We need the floor of the battery well in a 24 V pallet stacker, 120 a year. Take the middle of the well as datum.

- The well is 200 mm long, between two upright steel plates, and 784 mm wide between the side walls.
- Below it, two solid leg bars cross the well lengthwise. They are 120 mm wide, centred 190 mm left and right, with level tops.
- The battery stands on the floor: 196 × 602 mm, 245 kg, sometimes set down hard by a crane.
- Four upright guide plates, 10 mm thick, stand on the floor 60 mm ahead of and behind the middle, from 302 to 362 mm out on each side.
- The floor also ties the two upright plates together.
- Water that gets into the well must run out.

The well and the leg bars set the outline, so this is a plain rectangle of 200 × 784 mm. Mild steel S235 welds easily to the upright plates and takes the guides, and laser cutting gives outline and holes in one go.

I choose 8 mm. The battery's 2.4 kN spreads over 196 × 602 mm, or 0.02 N/mm². A strip spanning the 200 mm between the plates then sees about 10 MPa, even without help from the legs. The rest is margin for a hard landing.

For drainage I put one Ø20 hole at each end, 352 mm from the middle. There it lies outside the battery, which ends at 301 mm, and clear of the leg bars, which end at 250 mm. It also passes between the guide plates. There are no folds or threads. Paint goes on after welding.

The model, in build123d:

```python
"""Battery floor."""

import math
from build123d import *

SIDES = (-1, 1)
ADD, CUT = Mode.ADD, Mode.SUBTRACT
HALF_WIDTH, WALL = 400, 8
INSIDE = HALF_WIDTH - WALL
WELL, FLOOR_T = 200, 8


def blend(points, radii, closed=False):
    """Straights and arcs through the corners, each rounded by its radius."""
    count, turns = len(points), []
    for k, (corner, r) in enumerate(zip(points, radii)):
        if not r or not closed and k in (0, count - 1):
            turns.append((corner, None, corner))
            continue
        a, b = (points[k - 1] - corner).normalized(), (points[(k + 1) % count] - corner).normalized()
        half = math.acos(a.dot(b)) / 2
        turns.append((corner + a * (r / math.tan(half)), corner + (a + b).normalized() * (r / math.sin(half) - r), corner + b * (r / math.tan(half))))
    edges = []
    for k, (start, middle, end) in enumerate(turns):
        if middle is not None:
            edges.append(Edge.make_three_point_arc(start, middle, end))
        following = turns[(k + 1) % count][0]
        if (closed or k < count - 1) and (following - end).length > 1e-6:
            edges.append(Edge.make_line(end, following))
    return Wire(edges)


def figure(corners):
    """A face from corners (u, v), or (u, v, radius)."""
    face = Face(blend([Vector(*c[:2]) for c in corners], [c[2] if len(c) > 2 else 0 for c in corners], True))
    return face if face.normal_at().Z > 0 else -face


def outline(*corners, mode=ADD):
    add(figure(corners), mode=mode)


def rect(u0, u1, v0, v1, r=0, mode=ADD):
    outline((u0, v0, r), (u1, v0, r), (u1, v1, r), (u0, v1, r), mode=mode)


def holes(d, points):
    for point in points:
        add(Face(Wire.make_circle(d / 2, Plane((*point, 0)))), mode=CUT)


def break_edges(part, thickness, size):
    """Chamfers the rims of a piece of sheet, where its broad faces meet the cut ones; round holes are left. Size 0 leaves it as cut."""
    if size:
        broad, cut = set(), set()
        for face in part.faces():
            (broad if 2 * face.area > thickness * sum(e.length for e in face.edges()) else cut).update(face.edges())
        chamfer([e for e in part.edges() if e in broad and e in cut and not e.is_closed], size)


def flat_bar(u0, u1, v0, v1, thickness, *drillings, r=0, edge=0):
    """A rectangular plate on z = 0; each drilling is a diameter and its centres."""
    with BuildPart() as part:
        with BuildSketch():
            rect(u0, u1, v0, v1, r)
            for d, centres in drillings:
                holes(d, centres)
        extrude(amount=thickness)
        break_edges(part, thickness, edge)
    return part.part


result = flat_bar(-WELL / 2, WELL / 2, -INSIDE, INSIDE, FLOOR_T, (20, [(0, s * (INSIDE - 40)) for s in SIDES]))
```
